A flat lever changes the turn of a switch shaft into the straight travel of a slide.

- Angles and radii are from the shaft's axis, in the middle position. The shaft is 12 mm and turns freely in this part.
- At 10° and radius 46 mm it carries a pin with a 4 mm riveted tail, which drives the slide with up to 130 N.
- A driver plate below turns it through a coil spring lying across the 180° line, 19 mm from the axis: 14 mm outside, 10 mm bore, 29 mm fitted, up to 190 N. Either direction must compress it.
- The driver's tab, 5 mm wide, stands at 90° between radii 14 and 16 mm. It must be stopped after 20° each way, with about 170 N.
- Quantity: 3,000 a year.

All the functions lie in one plane, so the crank is a flat 2 mm blank of S355, laser cut and zinc plated, with no bends.

The arm tapers from about 21 mm at the shaft to 13 mm at the pin. Across the 12.2 mm shaft hole, 130 N at 46 mm gives about 50 MPa. The pin's tail goes through a 4.1 mm hole and is riveted over.

On the other side a window of 29 x 17.8 mm holds the spring, with a prong at each end inside the coil. Its end bars are 4 mm wide. Taken as cantilevers they reach 267 MPa under 190 N, so mild steel would be marginal here. The bar next to the notch hangs on a neck only 3.6 mm wide, between window and notch. With 190 N at 9.3 mm from its middle, the neck alone would reach about 435 MPa and yield, even in S355. The 2.2 mm rail along the window's outer side prevents this: it passes about 50 N to the other bar, which leaves about 180 MPa in the neck. The rail must therefore stay whole.

At 90° a notch 15.8 mm wide lets the tab swing: its outer corner meets the side at 20°. The free-standing horn beside the notch is 4.1 mm wide and bends at about 125 MPa.

The model, in CadQuery:

```python
"""Crank."""

from math import cos, radians, sin
import cadquery as cq

OP_T = 2
CRANK_R = 46
CRANK_MID = 10
CUSHION_R = 19
CUSHION_L = 29


def prism(points):
    return cq.Workplane("XY").polyline(points).close().extrude(OP_T)


def both(points):
    """A right half and its mirror image."""
    return [*points, *[(-u, v) for u, v in reversed(points)]]


def cushion_ear():
    """The window, with a prong at each end, in which crank and driver share the overtravel spring."""
    x, y = -CUSHION_R, CUSHION_L / 2
    inner, outer = x + 7.5, x - 10.3  # the squeezed spring leans outward
    ear = prism([(u, v) for v, u in both([(9, 0), (y + 4, inner + 2), (y + 4, outer - 2.2)])])
    window = prism([(u, v) for v, u in both([(y, inner), (y, x + 4), (y - 2.5, x + 3.5), (y - 2.5, x - 3.5), (y, x - 4), (y, outer)])])
    return ear.edges("|Z").fillet(3).cut(window)


arm = (
    prism([(-4, -11), (CRANK_R + 6, -6), (CRANK_R + 6, 6), (-4, 11)])
    .edges("|Z")
    .fillet(4)
    .rotate((0, 0, 0), (0, 0, 1), CRANK_MID)
)
stop = (
    cq.Workplane("XY", origin=(-11.5, 0, 0))
    .box(23.5, 17, OP_T, centered=False)
    .edges("|Z")
    .fillet(1.5)
)
# limits the overtravel
notch = (
    cq.Workplane("XY", origin=(0, 10, 0))
    .box(15.8, 10, OP_T, centered=(True, False, False))
    .edges("|Z")
    .fillet(1)
)

a = radians(CRANK_MID)
result = (
    cushion_ear()
    .union(arm)
    .union(stop)
    .cut(notch)
    .faces(">Z")
    .workplane(origin=(0, 0, 0))
    .hole(12.2)
    .pushPoints([(CRANK_R * cos(a), CRANK_R * sin(a))])
    .hole(4.1)
)
```
